- A dummy engine air cleaner for the hood of a 1/14 dump truck: a lying drum with an intake pipe that seems to enter the hood. Nothing flows through it.
- It stands on a flat 1 mm steel lid, 85 mm long and 68.5 mm wide. Datum: the lid's rear inner corner; u forward, v outward.
- Cooling slots fill u from 9 to 66 and v from 10 to 49. Air must still get out of those below the drum.
- Lid screws at (6, 5), (74, 5), (6, 63) and (74, 63) need a key from above.
- The dump bed's canopy hangs 30 mm above the lid at its rear edge, and higher further forward.
- Sun, dust, rain spots, and fingers that grab it.
- One per machine, 120 a year.

Dimples, straps and a curved pipe in one piece, 120 times a year, suit resin printing: no mould, and the detail costs nothing extra.

The drum is an oval of 21 x 14 mm, 24 mm long, with a slightly larger cap at the front. With its straps it stands 16 mm high, well under the canopy. From the pipe to the cap it takes 35.5 mm of the lid, from u = 0.5 to 36. Across the straps it is 22.6 mm wide, so it fits between the two rows of screws, which are 58 mm apart.

Two feet, each 3 x 14 mm, hold the drum's belly 1.3 mm off the lid. Air from the slots below escapes through that gap. The intake is a 7 mm elbow that turns down from the rear end to the lid and gives a third place for glue.

The two straps stand 0.8 mm proud, and the cap carries 30 dimples, 1.4 mm wide and 0.8 mm deep, which stay visible after printing.

CAD program (CadQuery, mm):

```python
"""Air cleaner. An oval drum along x with two straps, a dimpled cap and an intake elbow.

The origin lies on the lid's top at u = 10, v = 28; x runs along u, y against v, z up.
"""

import cadquery as cq

high = 8.3

cleaner = cq.Workplane("YZ", origin=(0, 0, high)).slot2D(21, 14).extrude(24)
for x, length, grow in ((5, 1.6, 1.6), (15, 1.6, 1.6), (22, 4, 1)):
    cleaner = cleaner.union(
        cq.Workplane("YZ", origin=(x, 0, high)).slot2D(21 + grow, 14 + grow).extrude(length)
    )
for x in (5, 15):
    cleaner = cleaner.union(
        cq.Workplane("XY", origin=(x - 0.7, 0, 0)).box(3, 14, 3, centered=(False, True, False))
    )

dimples = (
    cq.Workplane("YZ", origin=(26, 0, high))
    .pushPoints([(2.6 * (i + j % 2 / 2) - 7.15, 2.2 * j) for j in range(-2, 3) for i in range(6)])
    .circle(1.4 / 2)
    .extrude(-0.8)
)
elbow = cq.Workplane("YZ").moveTo(0, 6).circle(7 / 2).revolve(90, (0, 0, 0), (-1, 0, 0))

result = cleaner.cut(dimples).union(elbow)
```
